This piston works a gripper through a drawbar that turns, while the piston itself need not. Heights count from its underside.

- Cylinder: 20 mm bore. It stops on a floor and on a cover 17.9 mm higher; the stroke is 4.9 mm.
- An air port in the wall, 2.5 mm across, is centred 1 mm above the floor and must stay open.
- A second port, as wide, is centred 11.5 mm above the floor and must stay open too. From 9.6 mm above the floor the bore widens to 20.8 mm, and the piston's O-ring must stay below that.
- The piston's O-ring is 17 x 1.5.
- The drawbar ends in a bearing, 14 mm across and 7 high, with a nut above it that needs 10 mm across and 2.3 mm of height. A 0.5 mm shim and a DIN 472 14 x 1 circlip hold the bearing from below.
- A 5 mm rod passes through the 5 mm thick cover. A circlip on the cover is 1.2 mm high.
- The rod carries a switch disc with a 4.1 mm hole and a 1 mm web, secured but removable.
- Force at 8 bar: 251 N up, 236 N down.
- 600 a year.

The stops are 17.9 mm apart and the stroke is 4.9 mm, so the piston is 13 mm high. It is a closed cup turned from aluminium bar and hard anodised, with its rod polished for the cover's seal.

The bearing sits in a 14 mm bore, between a shoulder at 9.5 mm and the circlip groove 1 mm above the rim. Above it a room 10 mm across runs to 12 mm for the nut. The crown is closed, so air cannot pass through the bearing.

Only a 4 mm band near the bottom runs at 19.88 mm; it holds the O-ring, squeezed 12% for low friction. Elsewhere the piston is 18.5 mm, which keeps the lower port open when it rests on the floor, and the upper port when it meets the cover. The band lies low to keep the O-ring in the 20 mm bore: at the top of the stroke its groove ends 9.4 mm above the floor, 0.2 mm below the widening. A 12 mm boss on top meets the cover and leaves air room round it.

The rod is 11.5 mm long, which holds the disc 0.4 mm above the cover's circlip at the lowest point. Its 4 mm pin has a groove for a small circlip.

The part in OpenSCAD (millimetres):

```openscad
// Grip piston. A closed cup over the pivot bearing, with the target's rod on top

$fn = 96;
eps = 0.01;

BREAK = 0.3;  // small lead-in
GLAND_W = 2;
SLIDING_GLAND_H = 1.32;  // 12% squeeze, for low friction on piston and rods
SHIM_T = 0.5;
CLIP_T = 1;
CLIP_SLOT = 1.1;
CYL_D = 20;
PISTON_D = 19.88;
PISTON_H = 13;
PISTON_RELIEF = 18.5;
PISTON_LAND = [1.5, 5.5];
PISTON_BOSS = [12, 0.5];
PISTON_RIM = 1;
PISTON_GROOVE = 14.6;
PISTON_ROOM = [10, 12];
PISTON_ROD_L = 11.5;
PIVOT_BEARING = [5, 14, 7];
ROD_D = 5;
TARGET_T = 2;
TARGET_RECESS = [9, 1];
TARGET_PIN = [4, 2.1];
TARGET_GROOVE = [3.8, 0.5];
TARGET_WEB = TARGET_T - TARGET_RECESS[1];
PIVOT_SEAT = PISTON_RIM + CLIP_T + SHIM_T;
PISTON_GLAND = (PISTON_LAND[0] + PISTON_LAND[1]) / 2;

// A round piece, from the (diameter, z) corners of its half section.
module round_piece(points) {
    rotate_extrude()
        polygon([for (p = points) [p[0] / 2, p[1]]]);
}

// A hole upwards from z = 0, with a chamfered mouth.
module reamed_hole(d, depth, lead = BREAK) {
    translate([0, 0, -eps]) {
        cylinder(d = d, h = depth + eps);
        cylinder(r1 = d / 2 + lead + eps, r2 = d / 2, h = lead + eps);
    }
}

// An O-ring groove with its middle at z, for an outside sealing face of diameter d.
module gland(d, z, height) {
    floor_d = d - 2 * height;
    past = d + 1;
    round_piece([
        [floor_d, z - GLAND_W / 2], [past, z - GLAND_W / 2],
        [past, z + GLAND_W / 2], [floor_d, z + GLAND_W / 2]
    ]);
}

module body() {
    d = PISTON_D;
    low = PISTON_LAND[0];
    high = PISTON_LAND[1];
    boss_d = PISTON_BOSS[0];
    boss_h = PISTON_BOSS[1];
    top = PISTON_H + PISTON_ROD_L;
    ramp = (d - PISTON_RELIEF) / 2;

    pin_d = TARGET_PIN[0];
    pin_l = TARGET_PIN[1];
    groove_d = TARGET_GROOVE[0];
    groove_w = TARGET_GROOVE[1];
    clip = top + TARGET_WEB;

    round_piece([
        [0, 0], [PISTON_RELIEF, 0],
        [PISTON_RELIEF, low - ramp], [d, low],
        [d, high], [PISTON_RELIEF, high + ramp],
        [PISTON_RELIEF, PISTON_H - boss_h], [boss_d, PISTON_H - boss_h],
        [boss_d, PISTON_H], [ROD_D, PISTON_H],
        [ROD_D, top - BREAK], [ROD_D - 2 * BREAK, top],
        // Pin and circlip groove of the target, slimmer than the cover's O-ring
        [pin_d, top], [pin_d, clip],
        [groove_d, clip], [groove_d, clip + groove_w],
        [pin_d, clip + groove_w], [pin_d, top + pin_l - BREAK / 2],
        [pin_d - BREAK, top + pin_l], [0, top + pin_l]
    ]);
}

module piston() {
    difference() {
        body();
        gland(CYL_D, PISTON_GLAND, SLIDING_GLAND_H);
        reamed_hole(PIVOT_BEARING[1], PIVOT_SEAT + PIVOT_BEARING[2]);
        translate([0, 0, -eps])
            cylinder(d = PISTON_ROOM[0], h = PISTON_ROOM[1] + eps);
        translate([0, 0, PISTON_RIM])
            cylinder(d = PISTON_GROOVE, h = CLIP_SLOT);
    }
}

piston();
```
